The leg of a small walking robot is a bare 0.5 mm steel plate with a turning crank end on its outer face. Design the cover that hides it and makes the leg look solid.

Datum: hip axis on the plate's outer face; x down the leg, y across, h outward. The plate's edge flanges have their inner faces at y = ±5.2 and run from x = -5.5 to 5.2, with a 0.4 mm bend at their root. Notches 3 mm long are centred at x = 6.8 on both edges. A ring on the crank sweeps a radius of 4.6 mm about the hip, and the shaft's end reaches h = 1.7. Behind the plate, a flange of 4.8 mm radius turns about the hip.

Below, the cover enters the foot's opening, 10.4 mm wide and out to h = 6.4, which starts at x = 11.8. The only load is a finger's squeeze. Two per robot: 100,000 a year.

The width is settled from both sides. The ring needs more than 9.2 mm inside and the flanges allow 10.4 mm outside, so a channel 10.2 mm wide in 0.25 mm sheet leaves 0.25 mm at the ring and 0.1 mm at each flange. I stamp and fold it from DC01 and paint it.

The web stands at h = 6.3, just inside the foot's opening, and the corner radius is 0.6 mm. The channel runs from x = -5.5 to 14, so it dips 2.2 mm into the foot and shows no gap there. Its edges stop 0.15 mm above the plate, where they rest on the bends of the flanges.

One tab on each side, 2.7 mm wide, goes through its notch and folds 2 mm under the plate. At x = 6.8 the folded tabs stay about 1.7 mm clear of the flange turning behind.

The part in build123d (millimetres):

```python
"""Leg cover. x runs down the leg from the hip axis, as in the brief; z runs across (the brief's y), and y points outward.
The plate's outer face lies at y = 6.7, so that h = y - 6.7."""

from math import pi
from build123d import *

TIN, TIN_R, TIN_TAB_R = 0.25, 0.25, 0.15
PLATE = 0.5
LEG_Y = 6.2
COVER_Y, COVER_HALF, COVER_R, COVER_X, COVER_TAB_X, COVER_TAB = 13, 5.1, 0.6, (-5.5, 14), 6.8, (2.7, 2)
COVER_WEB = Plane((0, COVER_Y, 0), (1, 0, 0), (0, -1, 0))


def outline(corners):
    """A face through corners (u, v) or (u, v, radius)."""
    with BuildSketch() as sketch:
        Polygon(*[c[:2] for c in corners], align=None)
        for c in corners:
            if len(c) > 2 and c[2]:
                fillet(sketch.vertices().sort_by_distance(c[:2])[0], c[2])
    return sketch.face()


def box(u0, u1, v0, v1, r=0):
    """Corners of a rectangle, rounded at v1."""
    return [(u0, v0), (u1, v0), (u1, v1, r), (u0, v1, r)]


def wall(plane, corners, t=TIN, mode=Mode.ADD):
    extrude(plane * outline(corners), amount=t, dir=plane.z_dir, mode=mode)


def edge(plane, u, v, way=90):
    return Plane(plane.location * Pos(u, v) * Rot(0, 0, way - 90))


def fold(at, spans, angle, t=TIN, r=TIN_R):
    """Bends the spans of an edge toward its +z (or -z), and gives the plane of the next wall."""
    axis = Axis(at.from_local_coords((0, 0, t + r if angle > 0 else -r)), at.x_dir if angle > 0 else -at.x_dir)
    for a, b in spans:
        section = Face(Wire.make_polygon([at.from_local_coords(p) for p in ((a, 0, 0), (b, 0, 0), (b, 0, t), (a, 0, t))]))
        revolve(section, axis, abs(angle))
    lift = Pos(0, 0, t + r if angle > 0 else -r)
    return Plane(at.location * lift * Rot(angle, 0, 0) * lift.inverse())


def tab_blank(through, length, t=TIN, r=TIN_TAB_R):
    """The length of a tab before it is folded."""
    return through - r + pi / 2 * (r + t / 2) + length


def tab(at, width, through, length, way, folded, t=TIN, r=TIN_TAB_R):
    """A round-ended tab that passes through other sheet and is folded flat on it, toward +z (way 1) or -z (way -1)."""
    half = width / 2
    if not folded:
        return wall(at, box(-half, half, 0, tab_blank(through, length, t, r), 0.45 * width), t)
    wall(at, box(-half, half, 0, through - r), t)
    wall(fold(edge(at, 0, through - r), [(-half, half)], 90 * way, t, r), box(-half, half, 0, length, 0.45 * width), t)


folded = True

web = COVER_WEB
rise = 0.15  # its edges stand on the bends of the leg's flanges
half, deep = COVER_HALF - COVER_R - TIN, COVER_Y - LEG_Y - PLATE - COVER_R - TIN - rise
with BuildPart() as cover:
    wall(web, box(*COVER_X, -half, half))
    for s in (1, -1):
        span = sorted(s * x for x in COVER_X)
        side = fold(edge(web, 0, s * half, 90 * s), [span], 90, TIN, COVER_R)
        wall(side, box(*span, 0, deep, 0.5))
        tab(edge(side, s * COVER_TAB_X, deep), COVER_TAB[0], PLATE + rise, COVER_TAB[1], 1, folded)

result = cover.part
```
